Under an inkjet head's parking place, a sled carries a rubber cap up to the nozzles. Datum: the cap's seat, z up, x toward the parked end.

- The cap has a base 30 mm square and a stem 6 mm across and 4 long, with a suction tube at its end.
- Upright walls stand at y ±18.3. Their slots guide four steel pins, 3 mm across and 10 long, at x -12 and 32, z -4.7. The pins must reach y ±22, and are pressed in from outside, through the slots, once the sled lies between the walls.
- The carriage's flat side, above z 9, meets the sled at x 34.2 and pushes it toward +x with up to 9 N. A stop waits at x 38, below z -0.5.
- A return spring, 6.5 mm across, bears on it at x 2, y 9.8, z -8.5, with 1.3 N.
- Inky surroundings, no grease, thousands of strokes. 3,000 a year.

I mould the sled in acetal: it slides without grease, stands up to ink, and is tough enough to hold pressed pins.

A plate 57 x 36 mm and 2.5 mm thick carries the cap, whose stem is pushed into a 5.9 mm hole. The plate leaves 0.3 mm to each wall, and its end at x 38 meets the stop.

The carriage pushes on a tab 10 mm wide, 3.8 thick and 12 high. At its top, 9 N bend it with 108 N mm, only 4.5 MPa. The push also tries to tip the sled: 9 x 16.7 / 44 = 3.4 N on each pair of pins, because the pairs stand 44 mm apart.

Lugs 6 mm thick hang below the plate at both sides. Their 2.94 mm holes grip the pins over 6 mm and leave 4 mm outside for the slots. The pins are pressed in through the slots until they lie flush with the lugs' inner faces, 12 mm from the middle line. A small rib at x 2 takes the spring.

The model, in FreeCAD:

```python
"""Cap sled."""

import math

import FreeCAD as App
import Part
from FreeCAD import Vector

WALL = 2.5


def rect(u0, u1, v0, v1, z):
    return Part.makePolygon([Vector(u0, v0, z), Vector(u1, v0, z), Vector(u1, v1, z), Vector(u0, v1, z), Vector(u0, v0, z)])


def pad(u0, u1, v0, v1, start, end, draft):
    """An extrusion from start to end, which narrows toward its end by the draft."""
    by = abs(end - start) * math.tan(math.radians(draft))
    first = rect(u0, u1, v0, v1, start)
    last = rect(u0 + by, u1 - by, v0 + by, v1 - by, end)
    return Part.makeLoft([first, last], True, True)


SLED_HALF = 18
SLED_END = 38
SLED_LUG = 6
CAP_PINS = [(x, -4.7) for x in (-12, 32)]
CAP_PIN_SEAT = 2.94
CAP_SPRING, CAP_SPRING_X = (9.8, -8.5), (2, 14)  # y, z; its two seats

y, z = CAP_SPRING
plate = Part.makeBox(SLED_END + 19, 2 * SLED_HALF, WALL, Vector(-19, -SLED_HALF, -WALL))
plate = plate.makeFillet(2, [e for e in plate.Edges if e.BoundBox.ZLength > WALL / 2])

pads = [pad(34.2, SLED_END, -5, 5, 0, 12, draft=0.5)]  # the carriage pushes here
holes = []
for x, level in CAP_PINS:
    for start in (SLED_HALF - SLED_LUG, -SLED_HALF):
        corners = [(x - 3.5, -WALL), (x - 3.4, level - 3.4), (x + 3.4, level - 3.4), (x + 3.5, -WALL)]
        outline = Part.makePolygon([Vector(u, start, v) for u, v in corners + corners[:1]])
        lug = Part.Face(outline).extrude(Vector(0, SLED_LUG, 0))
        lower = [e for e in lug.Edges if e.BoundBox.YLength > SLED_LUG / 2 and e.CenterOfMass.z < level]
        pads.append(lug.makeFillet(3, lower))
        holes.append(Part.makeCylinder(CAP_PIN_SEAT / 2, SLED_LUG, Vector(x, start, level), Vector(0, 1, 0)))
pads.append(pad(CAP_SPRING_X[0] - 2, CAP_SPRING_X[0], y - 3, y + 3, -WALL, z - 3, draft=0.5))
holes.append(Part.makeCylinder(5.9 / 2, WALL, Vector(0, 0, -WALL)))

sled = plate.multiFuse(pads).removeSplitter()
result = sled.cut(holes)
Part.show(result)
```
